- Moving leaf of the hinge on a sweeper's brush cover, and the stop that holds the cover open.
- Datum: the hinge axis, 16 mm behind the leaf's rear face.
- Two knuckles, 32 mm across and 25 mm long, are welded to that face at the ends of a 131 mm hinge.
- In front is the cover's 2 mm back sheet, with a 60 mm high stiffening tube inside it from 47 mm below the axis to 13 mm above.
- Opened 100 degrees, the cover must rest on a fixed post that begins 15 mm behind the axis and is 20 mm thick.
- The resting cover presses with about 2.2 kN at each hinge.
- Outdoors; 300 a year.

Two jobs shape this leaf. It spreads the hinge load into the tube, and its top edge is the stop.

It runs from 50 mm below the axis to 26 mm above, so it covers the tube's whole height. Turned back, the upper edge lands nearly 13 mm onto the post. With less than about 13 mm above the axis it would miss the post altogether.

The width is the hinge's full 131 mm, which carries both knuckles. In 8 mm S235 the stop load bends it with 2,200 N × 26 mm on 1,397 mm³, or 41 MPa.

It is a plain laser-cut rectangle with 3 mm corners. It needs no holes, since everything is welded to it before painting.

The part in CadQuery (millimetres):

```python
"""Cover leaf. x = 0 is its front face; the hinge axis runs along y at x = 24, z = 0."""

import cadquery as cq

LEAF_T = 8
LEAF_SPAN = (-50, 26)
LEAF_W = 131

result = (
    cq.Workplane("YZ")
    .center(0, sum(LEAF_SPAN) / 2)
    .rect(LEAF_W, LEAF_SPAN[1] - LEAF_SPAN[0])
    .extrude(LEAF_T)
    .edges("|X")
    .fillet(3)
)
```
